- Connects a robot's shoulder joint to the tube of its upper arm, on one axis.
- Datum: the joint's flat port face, Ø182 mm.
- In that face: a Ø90 mm pilot bore, twelve M6 threads on Ø158 mm, and a Ø6 mm dowel standing 8 mm proud at 61 mm radius.
- Tube: Ø120 mm outside, Ø110 mm bore, cold-drawn. Four countersunk M5 screws pass its wall at 90° spacing, 95 mm above datum.
- Bending moment in a hard stop: 840 N·m.
- A bundle of cables, 15 mm across, passes through the middle.
- The joint must stay free of play for the arm's life.
- The M6 screws are driven from the tube's side, with the tube already in place.
- 200 a year, visible, indoors.

Cold-drawn tube is not exact enough for a sliding fit, so the collar is bonded inside it. The spigot is Ø109.6 mm, which leaves 0.4 mm on the diameter for epoxy, and 85 mm long. The moment then shears the bond with 840,000 / (π x 54.8² x 85) = 1.05 MPa. Four M5 screws back it up, in a wall 5.8 mm thick.

At the joint, a Ø182 mm flange matches the port. The most loaded M6 screw carries 4 x 840 / (12 x 0.158) = 1.8 kN. The flange tapers to Ø124 mm, so the screw heads lie outside the tube. Counterbores give each a flat seat with 5 mm of metal under it.

A 4 mm high pilot centres the collar and a reamed hole takes the dowel. The bore is 76 mm at the face and 98 mm above, far more than the cables need but light.

Everything is round, so it is turned from 6061-T6 tube, drilled and powder coated black. Only the flange's rim, taper and Ø124 mm neck are coated; the joint face, pilot, spigot, holes and screw seats are masked. A coat of about 0.07 mm would keep the pilot, with its 0.04 mm of play on the diameter, out of its bore, let the screws settle and leave the epoxy holding on paint.

The part in CadQuery (millimetres):

```python
"""Shoulder collar."""

import math
import cadquery as cq

J1_Z = 1283
UPPER_TUBE = (120, 5)
BOND = 0.4  # play of a bonded spigot in its cold-drawn tube (EN 754-7); a jig holds both collars square while the epoxy cures
LOWER_COLLAR = 22
UPPER_BAND_Z = (1598, 2036)
PLAY = 0.04

# the large joint
OUT, PORT = 102, 118
PORT_D = 185 - 3
PILOT = 90
DOWEL = (6, 16)
OUTER_PCD, INNER_PCD = 158, 122
RING_BOLTS = 12
J2_Z = J1_Z + OUT
CLEAR = 6.6  # M6
HEAD = 10

LOWER_BAND = UPPER_BAND_Z[0] - J2_Z - PORT
UPPER_SPIGOT = UPPER_TUBE[0] - 2 * UPPER_TUBE[1] - BOND
SPIGOT_WALL = 6
SPIGOT_END = 12

SEAT = 5  # under the bolt heads
FLOOR = 10
BROKEN = 0.5  # chamfer of the square outer corners

pilot_r = (PILOT - PLAY) / 2
port_r = PORT_D / 2
collar_r = (UPPER_TUBE[0] + 4) / 2
spigot_r = UPPER_SPIGOT / 2
bore_r = round(UPPER_SPIGOT - 2 * SPIGOT_WALL) / 2
inner_r = (PILOT - 14) / 2
end = LOWER_BAND + SPIGOT_END

# (r, z) points, up the outside and down the bore
section = [
    (inner_r + BROKEN, -4),
    (pilot_r - BROKEN, -4), (pilot_r, -4 + BROKEN),
    (pilot_r, 0),
    (port_r - BROKEN, 0), (port_r, BROKEN),
    (port_r, 6),
    (collar_r, 17),
    (collar_r, LOWER_COLLAR - BROKEN), (collar_r - BROKEN, LOWER_COLLAR),
    (spigot_r, LOWER_COLLAR),
    (spigot_r, end - BROKEN), (spigot_r - BROKEN, end),
    (bore_r + BROKEN, end), (bore_r, end - BROKEN),
    (bore_r, FLOOR),
    (inner_r + BROKEN, FLOOR), (inner_r, FLOOR - BROKEN),
    (inner_r, -4 + BROKEN),
]
collar = cq.Workplane("XZ").polyline(section).close().revolve(360, (0, 0, 0), (0, 1, 0))

# flange bolts, with flat seats cut down through the sloping top
above = 24
collar = (
    collar.copyWorkplane(cq.Workplane("XY", origin=(0, 0, above)))
    .polarArray(OUTER_PCD / 2, 180 / RING_BOLTS, 360, RING_BOLTS)
    .cboreHole(CLEAR, HEAD + 1, above - SEAT)
)

# blind reamed dowel hole in the underside, with a 140 degree drill point
dowel_r = (DOWEL[0] + 0.02) / 2
drilled = DOWEL[1] / 2 + 0.5 + 1
dowel_hole = (
    cq.Workplane("XZ")
    .polyline([(0, 0), (dowel_r, 0), (dowel_r, drilled), (0, drilled + dowel_r * math.tan(math.radians(20)))])
    .close()
    .revolve(360, (0, 0, 0), (0, 1, 0))
    .translate((INNER_PCD / 2, 0, 0))
)
collar = collar.cut(dowel_hole)

# four M5 holes round the spigot
for plane in ("XZ", "YZ"):
    collar = collar.cut(
        cq.Workplane(plane, origin=(0, 0, LOWER_BAND)).circle(5 / 2).extrude(UPPER_TUBE[0] / 2, both=True)
    )

result = collar
```
